- Target for the two limit switches of a small vertical slide.
- Datum: back of the moving carriage plate is y = 0, measured toward the fixed wall at y = 49; the target's top is z = 0, and x = 0 is the switches' axis. All in mm.
- Switches: inductive, 12 mm faces, 4 mm range on steel, at y = 33. One looks down from above, the other up from below.
- At the ends of travel, the upper face stands at z = 2 and the lower one at z = −4, seen from the carriage.
- The plate has M3 threads at x = ±5, z = −17.
- A fixed block passes 13 to one side of the axis.
- No load but its own weight. Wet and dusty.
- 60 needed each year.

The switches settle the material. Their 4 mm range holds for steel; on aluminium it shrinks to about 0.4 of that, 1.6 mm, and they would miss a target 2 mm away. So this is S235 sheet, zinc plated, laser cut and bent once.

Both switches share one tab. Its top is the upper target and its underside the lower one, so its 2 mm thickness leaves a gap of 2 mm at each end of travel, half the range.

The tab is 20 mm wide and reaches to y = 41. That covers the 12 mm faces with 4 mm to spare at the sides and 2 mm at the tip. It stays 3 mm off the passing block and 8 mm off the wall. The upright leg is 22 mm long, so the M3 screws sit well below the bend, which has an inner radius of 2 mm.

The part in FreeCAD (millimetres):

```python
"""Flag."""

import math

import FreeCAD as App
import Part
from FreeCAD import Vector

CLEARANCE = {3: 3.4}  # ISO 273, medium
SHEET_T, BEND_R = 2, 2
FLAG, FLAG_SCREW_DROP = (20, 41, 22), 17
REAR = Vector(0, 1, 0)


def both(size):
    return -size / 2, size / 2


def make_flag():
    """Steel target of both limit switches; y = 0 is the carriage plate."""
    width, reach, drop = FLAG
    x = -width / 2
    bend = SHEET_T + BEND_R  # outer radius, and distance of the bend's axis from both outer faces

    def bend_middle(radius):
        offset = radius * math.sqrt(0.5)
        return Vector(x, bend - offset, -bend + offset)

    outer_bottom = Vector(x, 0, -drop)
    outer_start = Vector(x, 0, -bend)
    outer_end = Vector(x, bend, 0)
    outer_tip = Vector(x, reach, 0)
    inner_tip = Vector(x, reach, -SHEET_T)
    inner_end = Vector(x, bend, -SHEET_T)
    inner_start = Vector(x, SHEET_T, -bend)
    inner_bottom = Vector(x, SHEET_T, -drop)

    section = Part.Wire([
        Part.LineSegment(outer_bottom, outer_start).toShape(),
        Part.Arc(outer_start, bend_middle(bend), outer_end).toShape(),
        Part.LineSegment(outer_end, outer_tip).toShape(),
        Part.LineSegment(outer_tip, inner_tip).toShape(),
        Part.LineSegment(inner_tip, inner_end).toShape(),
        Part.Arc(inner_end, bend_middle(BEND_R), inner_start).toShape(),
        Part.LineSegment(inner_start, inner_bottom).toShape(),
        Part.LineSegment(inner_bottom, outer_bottom).toShape(),
    ])
    flag = Part.Face(section).extrude(Vector(width, 0, 0))

    holes = [
        Part.makeCylinder(CLEARANCE[3] / 2, SHEET_T, Vector(s, 0, -FLAG_SCREW_DROP), REAR)
        for s in both(width / 2)
    ]
    return flag.cut(holes)


result = make_flag()
Part.show(result)
```
